Design the cover that frames and carries the screen on the sloping top of an instrument tower.

Datum: the outer slope at the middle of its upper ridge; y down the slope, depth below it, in mm.

- The tower is about 175 wide here; the cover continues its surfaces, including the 90° ridge.
- Seat: a 4 thick deck at depth 12, ending at y 104.
- Four slots in the deck, 2.7 wide and 15 long, centred at y 26 and 84. Their inner edges are 79.8 either side of the middle. They run vertically through the sloping deck, so about 11 of their length is clear for a straight arm.
- The deck also has an opening of 134 × 76, centred at y 52, and a 7 hole behind each of the screen's four holes, for screw heads.
- Screen module: board 154 × 90 × 1.6 with a frame of 140 × 86 on it, together 7 thick, and a plug that stands 8 out behind; 250 g, visible area 130 × 76, centred at y 52. Its four 3.2 holes are spaced 147 × 80.
- A foam gasket, 1.5 when squeezed, lies between screen and cover.
- No visible screws. Service staff must be able to take cover and screen off from outside, together.
- 150 a year.

Hidden fastening and a screen that comes off with the cover point to snap arms and inside bosses. Powder-printed PA12 gives both without a tool, and it is tough enough to flex.

The shell is 3 mm thick, 2.6 mm at its lower end, and 12 mm deep. The window is 130 × 76 mm, with a bevel that widens it by 2 mm a side. Four 6.6 mm bosses take 2.9 mm tapping screws from behind. These squeeze the gasket, so its force stays inside the cover and does not pull on the snaps.

Four arms, 10 mm wide and 1.5 mm thick, pass the deck's slots and catch below it. They bend about 0.7 mm over 13 mm: 3 × 1.5 × 0.7 / (2 × 13²) = 0.9 % strain, which PA12 bears repeatedly. The barbs slope on both sides, so a blade in the 0.8 mm joint groove lifts the cover off.

The part in CadQuery (millimetres):

```python
"""Bezel, cut from the housing's outer form: the tower and a low bridge beside it. z points out of the slope, so depths are negative."""

import math
import cadquery as cq

EDGE = 0.5  # broken edges and lead-ins
WALL = 4
DRAFT = 0.55
DRAFT_Z = 160
SEAM = 0.4
TOWER_W, TOWER_ROUND = 178, 4
TOWER_TOP, SLOPE_ANGLE = 322, 45
BEZEL_L, BEZEL_T, BEZEL_WALL = 104, 12, 3
WINDOW_W, WINDOW_L, WINDOW_Y, WINDOW_BEVEL = 130, 76, 52, 2
SCREEN_T = 7
SCREEN_HOLES = (147, 80)
SCREEN_BOSS_D = 6.6
SCREEN_PILOT = (2.3, 8.5)
SCREEN_GASKET_FITTED = 1.5
SNAP_X, SNAP_Y, SNAP_W, SNAP_T, SNAP_BARB = 80, (26, 84), 10, 1.5, 0.9
BOARD_T = 1.6


def drafted(z):
    """How far the housing's walls stand in at that height."""
    return (z - DRAFT_Z) * math.tan(math.radians(DRAFT))


SCREEN_Z = -BEZEL_WALL - SCREEN_GASKET_FITTED - SCREEN_T


def window(more=0):
    """The window's outline, grown by more on every side."""
    return (
        cq.Sketch()
        .rect(WINDOW_W + 2 * more, WINDOW_L + 2 * more)
        .vertices()
        .fillet(1.5 + more)
        .reset()
    )


width = TOWER_W - 2 * drafted(TOWER_TOP)

# the tower's drafted sides, upright and then tilted into the slope's frame
low, high = TOWER_TOP - BEZEL_L, TOWER_TOP + BEZEL_L
sides = (
    cq.Workplane("XZ")
    .polyline([
        (-TOWER_W / 2 + drafted(low), low - TOWER_TOP),
        (TOWER_W / 2 - drafted(low), low - TOWER_TOP),
        (TOWER_W / 2 - drafted(high), high - TOWER_TOP),
        (-TOWER_W / 2 + drafted(high), high - TOWER_TOP),
    ])
    .close()
    .extrude(BEZEL_L, both=True)
    .rotate((0, 0, 0), (1, 0, 0), SLOPE_ANGLE)
)
bezel = (
    cq.Workplane("XY")
    .box(2 * TOWER_W, BEZEL_L - SEAM, BEZEL_T, centered=(True, False, False))
    .translate((0, 0, -BEZEL_T))
    .intersect(sides)
    .edges("not(>Y or <Z)")
    .fillet(TOWER_ROUND)
)

# the joint shows as a fine groove
groove = (
    cq.Workplane("XY", origin=(0, BEZEL_L / 2, -BEZEL_T))
    .rect(2 * TOWER_W, 2 * BEZEL_L)
    .rect(width - 2 * SEAM - 1, BEZEL_L - 2 * SEAM - 1)
    .extrude(2 * SEAM)
)
room = (
    cq.Workplane("XY", origin=(0, BEZEL_L / 2, -BEZEL_WALL))
    .rect(width - 2 * BEZEL_WALL, BEZEL_L - 2 * BEZEL_WALL)
    .extrude(-BEZEL_T)
    .edges("|Z")
    .fillet(2)
)
bezel = bezel.cut(groove).cut(room)

bevel = (
    cq.Workplane("XY", origin=(0, WINDOW_Y, 0))
    .placeSketch(window(WINDOW_BEVEL), window().moved(cq.Location((0, 0, -BEZEL_WALL + 1))))
    .loft()
)
opening = cq.Workplane("XY", origin=(0, WINDOW_Y, 0)).placeSketch(window()).extrude(-BEZEL_WALL)
bezel = bezel.cut(bevel).cut(opening)

# the screen is screwed on from behind
screws = cq.Workplane("XY", origin=(0, WINDOW_Y, SCREEN_Z + BOARD_T)).rarray(*SCREEN_HOLES, 2, 2)
bosses = screws.circle(SCREEN_BOSS_D / 2).extrude(SCREEN_T + SCREEN_GASKET_FITTED - BOARD_T)
pilots = (
    cq.Workplane("XY", origin=(0, WINDOW_Y, SCREEN_Z + BOARD_T))
    .rarray(*SCREEN_HOLES, 2, 2)
    .circle(SCREEN_PILOT[0] / 2)
    .extrude(SCREEN_PILOT[1])
)
bezel = bezel.union(bosses).cut(pilots)

catch = -BEZEL_T - WALL  # four arms snap under the deck; their flanks slope, so a blade in the groove lifts the bezel off
arm = [
    (SNAP_X, -BEZEL_WALL),
    (SNAP_X, catch),
    (SNAP_X - SNAP_BARB, catch - EDGE),
    (SNAP_X - SNAP_BARB, catch - 1),
    (SNAP_X + EDGE, catch - 4),
    (SNAP_X + SNAP_T, catch - 4),
    (SNAP_X + SNAP_T, -BEZEL_WALL),
]
for side in (-1, 1):
    for y in SNAP_Y:
        bezel = bezel.union(
            cq.Workplane("XZ", origin=(0, y, 0))
            .polyline([(side * x, z) for x, z in arm])
            .close()
            .extrude(SNAP_W / 2, both=True)
        )

result = bezel
```
